This part closes the space round a small motor under a robot's elbow. Origin: motor axis and flange face, z towards the elbow; mm.

- Motor: 60 square, down to z=−110. Leads loop below it.
- Lid: a plate with edges x=−59.7/67.3, y=−31.7/97.2, z=0–6, carrying a 6 mm foam strip to squeeze.
- M6 threads: boss y=101.8 at x=52.3, z=47; pads y=−36 at x=2.3 and 42.3, z=15.
- Elbow casting fills x below −17, y below 12, from z=6 up.
- Next motor's side: x=−74.7.
- Holes: −y wall, M40 gland at x=40.3, z=−70; +y wall, M24 socket at x=−35.7, z=−24, and M12 air fitting at x=−33.7, z=−76; floor, 32 mm grommet at (−41.7, 54.8).
- IP54, coolant mist. It comes off downwards for service.
- 2,000 a year.

A deep cup with five closed sides, 2,000 times a year, suits a mould. ABS with a 3 mm wall, 2.4 mm on the two slopes of the +y wall, is light and tough enough for a cover that carries only fittings.

The inside clears the lid by 4.3 mm on every side, which squeezes the 6 mm foam by over a quarter. The floor's inside lies 22 mm below the motor, where the leads loop. Towards the next motor nearly 8 mm stay free.

The rim stops at z=26, except for a tab that runs up to the high boss, and a corner is cut away for the elbow casting. With screws out and lines freed, the cup drops straight down.

The side walls lean 0.6°, and the +y wall steps inwards towards the floor, so a plain two-plate tool releases the part. Moulded side holes would need sliding cores, so all holes are drilled in a jig. The gate sits where the grommet hole is drilled, which removes its scar.

The model, in build123d:

```python
"""Motor cover. Here the motor's axis stands at x=139.7, y=-11.8, and its flange face at z=70; the axes point as in the brief."""

import math
from collections import namedtuple
from build123d import *

DRAFT = math.tan(math.radians(1.5))
LEAD = 0.5  # lead-in chamfer of seats and shaft ends
PIPE_THREADS = {9.728: "Rc1/8", 20.955: "G1/2"}  # ISO 7 and ISO 228
PLUG_THREAD, GLASS_THREAD = PIPE_THREADS
PITCH = {3: 0.5, 4: 0.7, 5: 0.8, 6: 1, 8: 1.25, 10: 1.5, 12: 1.75, 16: 2, 20: 2.5, PLUG_THREAD: 0.907, GLASS_THREAD: 1.814}
CLEARANCE = {3: 3.4, 4: 4.5, 5: 5.5, 6: 6.6, 8: 9, 10: 11, 12: 13.5, 16: 18}


def point(way, level, u, v):
    return Vector(*{"X": (level, u, v), "Y": (u, level, v), "Z": (u, v, level)}[way[1]])


def outward(way):
    return point(way, 1 if way[0] == "+" else -1, 0, 0)


def on(way, level, spots=((0, 0),)):
    """Places on a face, each with its z pointing out of it."""
    return [Location(Plane(point(way, level, u, v), x_dir=point(way, 0, 1, 0), z_dir=outward(way))) for u, v in spots]


def corners(spots, inset=0):
    """An anticlockwise polygon of (u, v, radius), its sides moved in by inset, as (start, middle, end) for each corner's arc."""
    arcs = []
    for k, (u, v, radius) in enumerate(spots):
        before, here, after = (complex(*spots[(k + step) % len(spots)][:2]) for step in (-1, 0, 1))
        come, go = (here - before) / abs(here - before), (after - here) / abs(after - here)
        turn = math.atan2((go / come).imag, (go / come).real)
        inward = 1j * (come + go) / abs(come + go)
        here += inward * inset / math.cos(turn / 2)
        radius = radius and max(radius - math.copysign(1, turn) * inset, 1)
        run = radius * abs(math.tan(turn / 2))
        arcs.append((here - come * run, here + inward * math.copysign(radius, turn) * (1 / math.cos(turn / 2) - 1), here + go * run))
    return arcs


def oblong(u0, v0, u1, v1, radius):
    return [(u0, v0, radius), (u1, v0, radius), (u1, v1, radius), (u0, v1, radius)]


def rim(way, level, outline):
    arcs = [[point(way, level, p.real, p.imag) for p in arc] for arc in outline]
    edges = []
    for arc, following in zip(arcs, arcs[1:] + arcs[:1]):
        if (arc[0] - arc[2]).length > 1e-6:
            edges.append(Edge.make_three_point_arc(*arc))
        edges.append(Edge.make_line(arc[2], following[0]))
    return Wire(edges)


def prism(way, start, end, outline):
    return Solid.extrude(Face(rim(way, start, outline)), point(way, end - start, 0, 0))


def lofted(way, sections, smooth=False):
    return Solid.make_loft([rim(way, level, outline) for level, outline in sections], ruled=not smooth)


def rod(way, start, end, diameter, at=(0, 0), tip=None):
    plane = Plane(point(way, start, *at), x_dir=point(way, 0, 1, 0), z_dir=point(way, end - start, 0, 0))
    return Solid.make_cylinder(diameter / 2, abs(end - start), plane) if tip is None else Solid.make_cone(diameter / 2, tip / 2, abs(end - start), plane)


def section(profile):
    """The half section of a round piece, from (diameter, z) or (diameter, z, radius), in the XZ plane."""
    return Face(rim("+Y", 0, corners([(p[0] / 2, p[1], p[2] if len(p) > 2 else 0) for p in profile])))


Cut = namedtuple("Cut", "kind note way level depth size spots above frame", defaults=(((0, 0),), 0, Location()))


def drilled(note, way, level, diameter, depth, spots, above=0, frame=Location()):
    return [Cut("drill", note, way, level, depth, diameter, spots, above, frame)]


def tap_drill(thread, depth):
    """Diameter and depth of the hole under a thread."""
    core = thread - PITCH[thread]
    return round(core + 0.001, 1) if core < 13 else round(2 * core) / 2, depth + 3 * PITCH[thread]


def removed(cut):
    """The room that one feature takes."""
    top = cut.level + cut.above * (1 if cut.way[0] == "+" else -1)
    if cut.kind in ("face", "pocket"):
        return [prism(cut.way, cut.level, top, cut.size or corners(oblong(-1200, -1200, 1200, 1200, 0))).moved(cut.frame)]
    if cut.kind == "spigot":
        return [rod(cut.way, cut.level, top, 400).cut(rod(cut.way, cut.level, top, cut.size, cut.spots[0]))]
    if cut.kind == "tap":
        core, deep = tap_drill(cut.size, cut.depth)
        profile = [(0, -deep), (core, -deep), (core, -cut.depth), (cut.size, -cut.depth), (cut.size, cut.above), (0, cut.above)]
    elif cut.kind == "lead":
        profile = [(0, -LEAD), (cut.size, -LEAD), (cut.size + 2 * LEAD, 0), (0, 0)]
    elif cut.kind == "seat":
        profile = [(0, -cut.depth), (cut.size, -cut.depth), (cut.size, -LEAD), (cut.size + 2 * LEAD, 0), (0, 0)]
    else:
        profile = [(0, -cut.depth), (cut.size, -cut.depth), (cut.size, cut.above), (0, cut.above)]
    tool = Solid.revolve(section(profile), 360, Axis.Z)
    return [tool.moved(cut.frame * place) for place in on(cut.way, cut.level, cut.spots)]


def machine(cuts):
    """Takes the features off the piece that is being built: faces and pockets, then bores, then holes."""
    for cut in cuts:
        if cut.kind in ("face", "spigot"):
            add(removed(cut), mode=Mode.SUBTRACT)
    for kinds in (("pocket",), ("recess", "seat"), ("drill", "ream", "tap", "lead")):
        if rooms := [room for cut in cuts if cut.kind in kinds for room in removed(cut)]:
            add(rooms, mode=Mode.SUBTRACT)


BLOCK_FACE = 76
COVER_SCREW_AT = (192, 117)
WEB_FRONT = 122
FAR_COVER_SPOTS = [(WEB_FRONT + 20, 85), (182, 85)]
CUP_FLOOR = -65
CUP_RIM = 96
CUP_TAB = 138
CUP_WALL = 3
CUP_ROWS = [(CUP_FLOOR, 67.5), (-38, 68), (-22, 79.5), (12, 80), (28, 92.2), (CUP_TAB, 93.4)]  # z, and y of the near side
USER_SOCKET_AT, AIR_OUTLET_AT = (104, 46), (106, -6)
GLAND_THREAD = 40
HARNESS_HOLE_AT = (180, 0)
LEAD_HOLE = 32
LEAD_HOLE_AT = (98, 43)
CUP_CUTS = [
    *drilled("user socket", "+Y", 94, 24.5, 7, [USER_SOCKET_AT]),
    *drilled("air outlet", "+Y", 81, 13, 6, [AIR_OUTLET_AT]),
    *drilled("cover screw", "+Y", 94, CLEARANCE[6], 6, [COVER_SCREW_AT]),
    *drilled("harness gland", "-Y", -52, GLAND_THREAD + 0.5, 7, [HARNESS_HOLE_AT]),
    *drilled("far cover screws", "-Y", -52, CLEARANCE[6], 7, FAR_COVER_SPOTS),
    *drilled("J3 leads", "-Z", CUP_FLOOR, LEAD_HOLE, 4, [LEAD_HOLE_AT]),
]


def cup(wall):
    rows = [(z + wall * (z == CUP_FLOOR) + (wall > 0) * (z == CUP_TAB), near, (CUP_TAB - z) * DRAFT * 0.4) for z, near in CUP_ROWS]
    return lofted("+Z", [(z, corners(oblong(72 + lean, -51.5 + lean, 215 - lean, near, 6), wall)) for z, near, lean in rows])


def cup_notches():
    """All of the rim but the tab that takes the screw, and the corner that the elbow casting takes."""
    plan = [(60, -60, 0), (225, -60, 0), (225, 60, 0), (126, 60, 0), (126, 105, 0), (60, 105, 0)]
    return [lofted("+Z", [(low, corners(spots)), (CUP_TAB + 2, corners(spots, -2.5))]) for low, spots in ((CUP_RIM, plan), (BLOCK_FACE - 0.5, oblong(62, -58, WEB_FRONT + 8, 2, 0)))]


with BuildPart() as cover:
    add(cup(0))
    add([cup(CUP_WALL), *cup_notches()], mode=Mode.SUBTRACT)
    machine(CUP_CUTS)

result = cover.part
```
